- Clamps the inner rings of a matched bearing pair in a robot arm's elbow, and so sets their preload. 300 a year.
- It presses on a pulley's seat, from which heights count. The seat lies in a recess 16.5 mm across and 2.2 deep.
- The spindle ends 0.3 mm below the seat. It is threaded M8 x 0.75 down to 5.8 below.
- A vacuum swivel's stem, 4.96 mm across, turns inside this part. It is put in afterwards with its O-ring on, 5.3 mm across.
- A wave washer, 12 x 15.5 mm, rests on top and drains static charge into the spindle. The swivel's head turns 2.5 mm above the seat; the washer needs 0.7 of that.
- 0.45 kg, carried 286 mm from the joint, tilts it with 0.45 x 9.81 x 0.286 = 1.26 N m.
- 15 to 35 °C.

The swivel's stem runs down the middle, so the screw is hollow and can't have a hexagon socket. Its bore is 5.4 mm: the O-ring passes at 5.3 without being scraped, and the stem turns freely.

Only 1.8 mm of height is left for the head. It is tightened with a pin spanner in two 1.6 mm holes on a 9.5 mm circle. These end at 11.1 mm across, inside the washer's 12, so the washer has a smooth track. The head is 16 mm wide to carry it.

Below the head a 7 mm neck, 1.5 long, lets the thread end cleanly. Then come 3 mm of M8 x 0.75, about four turns. A standard M8 pitch of 1.25 would give little more than two and cut deeper into a wall that is only 0.8 mm at the neck.

Stainless steel suits that thin wall and conducts without a coating to interrupt the static path. I turn and thread it from bar, and drill the spanner holes in a jig.

The model, in CadQuery:

```python
"""Elbow preload screw."""

import cadquery as cq

EDGE = 0.3  # broken edge and lead-in of turned pieces
FIXED_RECESS_D = 16.5
PRELOAD_THREAD = 8
PRELOAD_L = 4.5
PRELOAD_HEAD = 1.8
PRELOAD_NECK_D, PRELOAD_NECK_L, SPANNER_HOLE_D = 7, 1.5, 1.6
PRELOAD_BORE = 5.4

head_d = FIXED_RECESS_D - 0.5

thread_r, neck_r, head_r, bore_r = PRELOAD_THREAD / 2, PRELOAD_NECK_D / 2, head_d / 2, PRELOAD_BORE / 2

screw = (
    cq.Workplane("XZ")
    .polyline([
        (bore_r + EDGE, -PRELOAD_L),
        (thread_r - EDGE, -PRELOAD_L),
        (thread_r, -PRELOAD_L + EDGE),
        (thread_r, -PRELOAD_NECK_L),
        (neck_r, -PRELOAD_NECK_L),
        (neck_r, 0),
        (head_r - EDGE, 0),
        (head_r, EDGE),
        (head_r, PRELOAD_HEAD - EDGE),
        (head_r - EDGE, PRELOAD_HEAD),
        (bore_r + EDGE, PRELOAD_HEAD),
        (bore_r, PRELOAD_HEAD - EDGE),
        (bore_r, -PRELOAD_L + EDGE),
    ])
    .close()
    .revolve(360, (0, 0, 0), (0, 1, 0))
    .faces(">Z")
    .workplane(origin=(0, 0, 0))
    .pushPoints([(9.5 / 2, 0), (-9.5 / 2, 0)])
    .hole(SPANNER_HOLE_D, PRELOAD_HEAD)
)

result = screw
```
